Floor of a reception robot's upper body, standing on posts over the base. Datum: its centre, x to the left, y to the rear, in mm.

- Below: four posts with M6 threads at (±50, 27) and (±86, 100); a plastic liner held by M4 screws at (±90, -90) and (±120, 50).
- Above: a column of 80 x 40 with M6 threads at (±33, -8) and (±33, 18).
- A woofer box, 110 x 70, stands at (0, -62) and sounds downward; M4 screws at (±62, -62).
- Two cable looms in 20 mm grommets at (±66, 60).
- The outer covers' ribs fork over the rim at radius 152. Their 8 mm wide hooks reach in over the top at x ±70 and catch at y ±126.
- Load: a 100 N tug, 479 above the deck, bends the column's foot with 48 N m.
- Indoors, some damp; 3,000 a year.

The column stands ahead of its posts, so the plate between them takes the whole 48 N m. If 140 mm of width works there, less two screw holes, 4 mm steel sees 142 MPa against a yield of 235. At 3 mm it would see 252 and bend.

A flat disc of radius 152 mm, cut by laser, needs no tooling. The thickness also gives more than five turns of M4 thread, so woofer and liner screw straight into it without nuts. Zinc plating keeps off rust.

An opening of 98 x 62 mm lets the woofer sound through and leaves a ledge under its box. Four slots of 10 x 6.2 mm take the covers' hooks. Five round holes, 36 to 70 mm across, lie away from the path between column and posts and take out 0.38 kg.

The model, in build123d:

```python
"""Deck."""

from build123d import *

M3, M4, M6, M8 = 3, 4, 6, 8  # tapped holes
CLEAR = {M3: 3.4, M4: 4.5, M6: 6.6, M8: 9}
HOOK_W = 8
HEM_HOOK = (70, 126)
HEM_CATCH = 6.2
OUTER_POST = (86, 100)
INNER_POST = (50, 27)
LOOM_HOLE = (66, 60)
GROMMET_D = 20
DECK_T = 4
DECK_R = 152
LINER_SCREWS = ((90, -90), (120, 50))
SPINE_Y = 5
PORTS = ((33, SPINE_Y - 13), (33, SPINE_Y + 13))
WOOFER_Y = -62
WOOFER_SCREW_X = 62
BASS_OPENING = (98, 62)


def mirrored(points):
    """Each point and its twin on the other side."""
    return [(side * x, *rest) for x, *rest in points for side in (1, -1)]


def holes(*groups):
    """Round holes in a sketch: each group is a diameter and its places."""
    with BuildSketch() as circles:
        for d, places in groups:
            with Locations(*places):
                Circle(d / 2)
    return circles.sketch


def grid(across, along, x=0, y=0):
    """The corners of a rectangle about a point, each once."""
    return list(dict.fromkeys((x + a * across / 2, y + b * along / 2) for b in (-1, 1) for a in (1, -1)))


def post_places():
    return mirrored([OUTER_POST, INNER_POST])


with BuildPart() as deck:
    with BuildSketch():
        Circle(DECK_R)
        add(holes((CLEAR[M6], post_places() + mirrored(PORTS)), (GROMMET_D, mirrored([LOOM_HOLE])), (M4, mirrored([*LINER_SCREWS, (WOOFER_SCREW_X, WOOFER_Y)])),
                  (70, mirrored([(108, -20)])), (56, [(0, 105)]), (36, mirrored([(42, -118)]))), mode=Mode.SUBTRACT)
        with Locations((0, WOOFER_Y)):
            RectangleRounded(*BASS_OPENING, 10, mode=Mode.SUBTRACT)
        with Locations(*grid(2 * HEM_HOOK[0], 2 * HEM_HOOK[1] - HEM_CATCH + 0.1)):  # for the outer covers' hooks
            RectangleRounded(HOOK_W + 2, HEM_CATCH, 0.5, mode=Mode.SUBTRACT)
    extrude(amount=DECK_T)

result = deck.part
```
